- Soft edge for a motor-driven door that shuts upward with up to 34 N. It must spare a guest's finger caught at the top.
- Sits on the door's top edge. There the door has a straight front between two corners of 66 mm outside radius, whose centres are 272 mm apart.
- Along the front the edge is a ledge 19 mm deep; round the corners only the 3 mm wall is left. From 53 mm behind the front, the edge curves away downward.
- With the door shut, the cabinet's rim is 10 mm above this edge. The cushion must not rub on it.
- Inside the door's corners stand fixed upright finger guards, the nearest 9.6 mm in from the door's outside. The cushion passes them whenever the door moves, and must not touch them.
- Wiped daily; replaced when worn.
- 2,000 a year.

What hurts a finger is a hard, narrow edge, so the door gets a broad, yielding one. Closed-cell sponge, 8 mm thick, leaves 2 mm to the cabinet's rim and still has depth to give under 34 N.

It is cut flat from adhesive-backed sheet on a steel-rule die. The die is cheap, the outline can be any curve, and a worn cushion is simply peeled off and replaced.

The outside follows the door's 66 mm corners, so nothing stands proud. Along the front it covers the whole 19 mm ledge. Round the corners it narrows to a band 8 mm wide, which overhangs the 3 mm wall on the inside and passes the finger guards with about 1.5 mm to spare.

Each end stops after about 75 degrees of the corner, some 52 mm behind the front, because beyond that the door's edge falls away and the adhesive would have nothing flat to hold. The ends are rounded to 2 mm against peeling.

CAD program (OpenSCAD, mm):

```openscad
// Upper door cushion. The door's front is at x = -236 and its middle at y = 0;
// the adhesive face lies on the door's edge at z = 0, and z points up.

$fn = 192;

CORNER_X = 170;  // centres of the four plan corners
CORNER_Y = 136;
CABINET_R = 66;
CUSHION_T = 8;  // each door's closing edge is black sponge rubber
UPPER_CUSHION_WRAP = 75;
CUSHION_INNER_R = 43;
CUSHION_TAIL = 3;
CUSHION_CORNER = 2;
UPPER_DOOR_R = CABINET_R;
DOOR_LIP_X = -217;

function unit(v) = v / norm(v);
function xy(c) = [c[0], c[1]];

// The arc of radius r that rounds corner p between its neighbours a and b.
function rounded(a, p, b, r) =
    let (
        u = unit(a - p),
        v = unit(b - p),
        half_angle = acos(u * v) / 2,
        centre = p + unit(u + v) * r / sin(half_angle),
        start = p + u * r / tan(half_angle) - centre,
        from = atan2(start[1], start[0]),
        sweep = sign(cross(p - a, b - p)) * (180 - 2 * half_angle),
        steps = ceil($fn * abs(sweep) / 360)
    )
    [for (i = [0 : steps]) centre + r * [cos(from + sweep * i / steps), sin(from + sweep * i / steps)]];

// A closed outline; a corner's third number is its radius.
module outline(corners) {
    n = len(corners);
    polygon([
        for (i = [0 : n - 1])
            each rounded(xy(corners[(i + n - 1) % n]), xy(corners[i]), xy(corners[(i + 1) % n]), corners[i][2])
    ]);
}

// The plan of a door's soft edge. It covers the lip and follows the wall
// through wrap degrees of each corner, as a band.
function cushion_corners(radius, wrap, inner_r) =
    let (
        way = [sin(wrap), cos(wrap)],
        inward = [cos(wrap), -sin(wrap)],
        reach = radius * tan(wrap / 2),
        front = [-CORNER_X - radius, CORNER_Y + reach],
        end = front + way * (reach + CUSHION_TAIL),
        last = end + inward * CUSHION_T,
        lip = last + way * (DOOR_LIP_X - last[0]) / way[0],
        half = [
            [front[0], front[1], radius],
            [end[0], end[1], CUSHION_CORNER],
            [last[0], last[1], CUSHION_CORNER],
            [lip[0], lip[1], inner_r]
        ]
    )
    [
        for (i = [3 : -1 : 0]) half[i],                              // left
        for (i = [0 : 3]) [half[i][0], -half[i][1], half[i][2]]      // right
    ];

UPPER_CUSHION = cushion_corners(UPPER_DOOR_R, UPPER_CUSHION_WRAP, CUSHION_INNER_R);

linear_extrude(CUSHION_T)
    outline(UPPER_CUSHION);
```
